A sprung drive wheel of an indoor robot swings on this pin, 9 degrees up and down. The pin passes through two steel plates, each 4 mm thick and 32.6 mm apart, with holes of 12.03 mm in line. Between them sits the wheel's arm, with two dry-lined bushes of 12.05 mm bore whose middles are 20 mm apart. The tyre runs 58 mm to one side of the arm's middle and may carry 270 N. Floors get mopped, and depot staff must be able to take the pin out with hand tools; 4,000 are needed a year.

The offset tyre matters more than its load: 270 N × 58 mm = 15.7 N m tries to tilt the arm. The plates' middles are 36.6 mm apart, so each pushes back with about 430 N. That acts 8.3 mm from the nearest bush's middle and bends the pin with 3.6 N m. At 12 mm diameter the stress is 3,600 / 170 = 21 MPa, which is low.

I turn it from ground stainless bar, h9. The bar's own surface serves as the bearing face, needs no plating and doesn't rust from mopping.

The pin is 49 mm long. A 9 mm groove near each end takes a standard clip, 0.2 mm outside the plate, so the pin comes out without a press. Beyond each groove 2.35 mm of full diameter backs the clip. Chamfers of 0.5 mm lead it through the linings without scraping them.

The model, in CadQuery:

```python
"""Pivot pin."""

import cadquery as cq

STEEL = 4
POST_CHAMFER = 0.5
CARRIER_W = 30
PIVOT_D = 12
PIVOT_L = 49
BUSH_FLANGE = 1
FORK_GAP = CARRIER_W + 2 * BUSH_FLANGE + 0.6
PIVOT_CLIP = FORK_GAP / 2 + STEEL + 0.2  # from the pin's middle to each groove
CLIP_GROOVE_D = 9
CLIP_GROOVE_W = 1.15


r, root, end, c = PIVOT_D / 2, CLIP_GROOVE_D / 2, PIVOT_L / 2, POST_CHAMFER
half = [(r, PIVOT_CLIP), (root, PIVOT_CLIP), (root, PIVOT_CLIP + CLIP_GROOVE_W), (r, PIVOT_CLIP + CLIP_GROOVE_W), (r, end - c), (r - c, end), (0, end)]
pin = (
    cq.Workplane("XZ")
    .polyline([(u, -v) for u, v in half[::-1]] + half)
    .close()
    .revolve(360, (0, 0, 0), (0, 1, 0))
)

result = pin
```
